This drum houses the mainspring of a clockwork motor and turns with it. Measured back from the middle plate, it carries a 2.28 mm thick toothed wheel with a 10 mm bore, front face at 2.6 mm. That wheel drives a 19 mm one whose axis is 27 mm away. The drum runs on a 4.95 mm journal in front; a pressed lid, 1.4 mm thick, closes it behind and must stay clear of rivet heads at 21.6 mm. The spring strip is 12 × 0.3 × 1200 mm, winds on a 9 mm arbor, needs at least 12 turns and gives up to 0.36 N·m. Its outer end pulls on a hook with a 2 mm shank. A cover lies 21.6 mm from the axis. Yearly need: 150.

The cover limits the radius to 21.6 mm, so the drum is 40 mm across, with a 1 mm wall and a 38 mm bore. In that bore the strip makes about 11 coils run down and 23.7 wound, which gives 12.7 turns. Between floor and lid there are 12.7 mm for the 12 mm strip.

The driven wheel's teeth reach to 27 − 9.5 = 17.5 mm from this axis, inside the drum's 20 mm radius. A shoulder 16 mm across and 0.6 mm high therefore stands between the drum and its own wheel and keeps the drum's face off those teeth. The wheel is soldered on a 9.95 mm seat.

The drum ends at 21.08 mm, half a millimetre short of the rivets. Its rear edge is recessed to 38.6 mm for the lid. At full wind the hook pulls with 360 / 19 = 19 N, only 10 MPa on the wall of its 2 mm hole. Everything is turned from solid free-cutting brass, so bearing, wheel seat and bore run true.

The part in build123d (millimetres):

```python
"""Barrel."""

from build123d import *

THICK_SHEET = 2.28
PLAY = 0.05
BARREL_LAYER = 2.6
DRUM_D, DRUM_H, DRUM_WALL, LID_T = 40, 15.6, 1, 1.4  # the lid runs clear of the rivet heads inside the back plate
ARBOR_FRONT_D = 5
MAINSPRING = (12, 0.3, 1200)
HOOK_SHANK = 2


def stalk(start, end, d):
    way = Vector(end) - Vector(start)
    return Solid.make_cylinder(d / 2, way.length, Plane(start, z_dir=way))


def turned(profile):
    """A solid of revolution about z from its half section of (radius, z)."""
    with BuildPart() as part:
        with BuildSketch(Plane.XZ):
            Polygon(*profile, align=None)
        revolve(axis=Axis.Z)
    return part.part


WHEEL_BACK, WHEEL_SHOULDER = BARREL_LAYER + THICK_SHEET, (16, 0.6)  # the shoulder keeps the drum off the ends of the cam wheel's teeth
DRUM_Z = WHEEL_BACK + WHEEL_SHOULDER[1]
DRUM_END, DRUM_BORE, WHEEL_SEAT = DRUM_Z + DRUM_H, DRUM_D - 2 * DRUM_WALL, 10
LID_D, LID_Z = DRUM_BORE + 0.6, DRUM_END - LID_T
BARREL = [(ARBOR_FRONT_D / 2, 0.1), (4, 0.1), (4, BARREL_LAYER - 0.3), (WHEEL_SEAT / 2 - 0.3, BARREL_LAYER - 0.3), ((WHEEL_SEAT - PLAY) / 2, BARREL_LAYER), ((WHEEL_SEAT - PLAY) / 2, WHEEL_BACK),
          (WHEEL_SHOULDER[0] / 2, WHEEL_BACK), (WHEEL_SHOULDER[0] / 2, DRUM_Z), (DRUM_D / 2 - 0.3, DRUM_Z), (DRUM_D / 2, DRUM_Z + 0.3), (DRUM_D / 2, DRUM_END),
          (LID_D / 2, DRUM_END), (LID_D / 2, LID_Z), (DRUM_BORE / 2, LID_Z), (DRUM_BORE / 2, DRUM_Z + 1.5), (ARBOR_FRONT_D / 2, DRUM_Z + 1.5)]
COIL_Z = DRUM_Z + 2
HOOK_Z = COIL_Z + MAINSPRING[0] / 2

with BuildPart() as barrel:
    add(turned(BARREL))
    add(stalk((DRUM_BORE / 2 - 1, 0, HOOK_Z), (DRUM_D / 2 + 1, 0, HOOK_Z), HOOK_SHANK), mode=Mode.SUBTRACT)

result = barrel.part
```
